Each pole of a four-pole switch has a copper contact bridge carried by an insulating rotor segment. Datum: rotor axis and pole middle; x along the closed bridge, z along the axis.

- Bridge: 8 mm thick (z), 12 high. It turns from -4° to +2.5° in the segment, floats 0.7 mm each way in y, and is carried back by the segment beyond -4°.
- 3 mm pins, 22 long: the bridge's pivot on the axis; two spring pins in the bridge at (11.7, -2.0) and (-11.7, 2.0); two spring anchors, held here, at (0.9, 11.9) and (-0.9, -11.9).
- Springs, 5 mm wide, lie at z ±8.4.
- Couplers of radius 16.9 meet it at z ±5.7. Their sockets, 18.6 x 7.6, reach z ±11.4 on a line 38° from x. On that line, at radius 13, 4 mm holes hold loose pins ending at z ±12.5.
- Torque passed on: up to 2,700 N mm.
- Live metal inside; arcs nearby.

The segment must insulate, key to its neighbours and leave the bridge free, so it is one BMC pressing: a disc of radius 16.9 mm, 11.4 mm thick, with a dog on each face.

The window through it is a little over 8 mm wide, which guides the bridge and leaves about 1.4 mm of wall beside it. It flares outward, and its mouth catches the bridge 4° back. Two slides meet in the middle to form it.

The pivot's slot is 1.4 mm longer than it is wide, for the float. The anchor pins get close 3.1 mm holes. The bridge's own spring pins pass through 5.4 mm holes, so that they can swing without touching.

The dogs are 0.06 mm wider than their sockets and press in without play. Small pegs beside them reach to z 12.3 and shut the loose pins in their holes.

CAD program (OpenSCAD, mm):

```openscad
// Rotor segment.

$fn = 96;
eps = 0.01;

PITCH = 35;
DRAFT = 0.6;
BRIDGE_T = 8;
BRIDGE_H = 12;
WIPE = 4;
FLOAT = 0.7;

function turned(x, y, angle) =
    [x * cos(angle) - y * sin(angle), x * sin(angle) + y * cos(angle)];

ROTOR_R = 16.9;
SEGMENT_WEB = 5.7;
CUP_FLOOR = 11.4;
DOG_L = 18.6;
DOG_W = 7.6;
DOG_GRIP = 0.06;
CRANK_R = 13;
CRANK_ANGLE = 38;
CRANK_PIN_L = 10;
SMALL_PIN = 4;
CONTACT_SPAN = 16;
CONTACT_ARM = 8.8;
DOWEL_HOLE = 3.1;
BRIDGE_PIN = turned(CONTACT_SPAN / 2, -CONTACT_ARM, CRANK_ANGLE);
ANCHOR_PIN = turned(-CONTACT_SPAN / 2, -CONTACT_ARM, CRANK_ANGLE);

// A deep moulded hole that narrows from z0 to d at z1.
module core_pin(d, z0, z1) {
    h = abs(z1 - z0);
    wide = d / 2 + h * tan(DRAFT);
    translate([0, 0, min(z0, z1)])
        cylinder(h = h, r1 = z0 < z1 ? wide : d / 2, r2 = z0 < z1 ? d / 2 : wide);
}

// A moulded block, centred on the axis, that has these sizes at z0 and tapers toward z1.
module block(l, w, z0, z1, r) {
    hull()
        for (x = [-1, 1], y = [-1, 1])
            translate([x * (l / 2 - r), y * (w / 2 - r), 0])
                core_pin(2 * (r - abs(z1 - z0) * tan(DRAFT)), z0, z1);
}

// The window through a segment; its mouth stops and centres the bridge when the contacts part.
module rotor_window() {
    reach = 40;
    waist = BRIDGE_H / 2 + FLOAT + 0.15;
    lip = turned(sqrt(pow(ROTOR_R, 2) - pow(BRIDGE_H, 2) / 4), BRIDGE_H / 2, WIPE);
    mouth = waist + reach * (lip[1] - waist) / lip[0];
    high = BRIDGE_T / 2 + 0.55;
    low = high - reach * tan(DRAFT);
    intersection() {
        linear_extrude(2 * BRIDGE_T, center = true)
            polygon([[-reach, -mouth], [0, -waist], [reach, -mouth],
                     [reach, mouth], [0, waist], [-reach, mouth]]);
        rotate([90, 0, 0])
            linear_extrude(24, center = true)
                polygon([[-reach, -high], [0, -low], [reach, -high],
                         [reach, high], [0, low], [-reach, high]]);
    }
}

module dog(top, grip = 0) {
    block(DOG_L, DOG_W + grip, SEGMENT_WEB, top, 1);
}

module both_sides() {
    children();
    mirror([0, 0, 1]) children();
}

module segment() {
    half = DOWEL_HOLE / 2 + 0.1;  // the bridge's pivot floats in this slot
    difference() {
        both_sides() {
            cylinder(h = SEGMENT_WEB, r1 = ROTOR_R, r2 = ROTOR_R - SEGMENT_WEB * tan(DRAFT));
            rotate(CRANK_ANGLE) {
                dog(CUP_FLOOR - 0.2, DOG_GRIP);
                for (x = [-CRANK_R, CRANK_R])  // pegs that plug the crank pins' holes
                    translate([x, 0, 0])
                        core_pin(SMALL_PIN - 0.3, SEGMENT_WEB, (PITCH - CRANK_PIN_L) / 2 - 0.2);
            }
        }
        both_sides() {
            for (a = [0, 180]) {
                rotate(a) translate(ANCHOR_PIN)
                    core_pin(DOWEL_HOLE, SEGMENT_WEB + eps, 0);
                rotate(a - WIPE / 3) translate(BRIDGE_PIN)
                    core_pin(5.4, SEGMENT_WEB + eps, 0);
            }
            block(2 * half, 2 * (half + FLOAT), CUP_FLOOR, 0, 1.6);
        }
        rotor_window();
    }
}

segment();
```
